A stop dog slides in a curved slot and must not lift out when it is hit. Your piece holds it from below.

The slot is 24.3 mm wide, at 300 mm radius, in a plate 20 mm thick. The dog's tongue fills it and ends 0.6 mm below the plate. Take the slot's centre line at the dog's middle as datum, with y outward from the slot's centre. Two M12 screws come down through the tongue at x ±41.8, y −2.9, and reach 11.4 mm beyond it.

Fixed posts stand below the plate, inside 273 mm radius, and the dog passes them. Only 15 mm are free under the plate. The blow is 28 kN along the slot, 42 mm above the plate, and the dog's foot is 110 mm long. Factory air; 400 a year.

The blow tries to tip the dog. Taken about the middle of the slot plate, the moment is 28 kN × 52 mm = 1,460 N m. Over the 110 mm foot that presses one end of the keeper up against the plate with about 13 kN.

A flat bar is enough: S355, laser-cut, drilled, tapped and zinc-plated, 110 × 44 × 12 mm. That leaves 2.4 mm free underneath. The end overhangs its screw by 13 mm. Across the threaded hole the stress is 13,300 × 13.3 / (32 × 12² / 6) ≈ 230 MPa, below yield.

The width is a compromise. At 44 mm the inner edge runs at 278 mm radius, 5 mm clear of the posts. It still overlaps the curved slot by almost 5 mm at the ends, on the inner side.

Both holes are threaded right through, so no nuts are needed. The screws' tips end just inside the 12 mm. The longer tongue leaves 0.6 mm of play, and the dog slides freely once the screws are tight.

CAD program (CadQuery, mm):

```python
"""Dog keeper."""

import math
import cadquery as cq

CENTRE = (0, 0)


def polar(radius, angle, centre=CENTRE):
    return centre[0] + radius * math.cos(math.radians(angle)), centre[1] + radius * math.sin(math.radians(angle))


DOG_R = 300
DOG_SIZE = (110, 44, 64)
KEEPER_T = 12
DOG_BOLTS = [polar(DOG_R, 90 + angle, (0, -DOG_R)) for angle in (-8, 8)]


def dog_outline():
    return cq.Sketch().rect(*DOG_SIZE[:2]).vertices().fillet(4).reset()


result = (
    cq.Workplane("XY")
    .placeSketch(dog_outline())
    .extrude(KEEPER_T)
    .faces(">Z")
    .workplane(origin=(0, 0, KEEPER_T))
    .pushPoints(DOG_BOLTS)
    .hole(12)
)
```
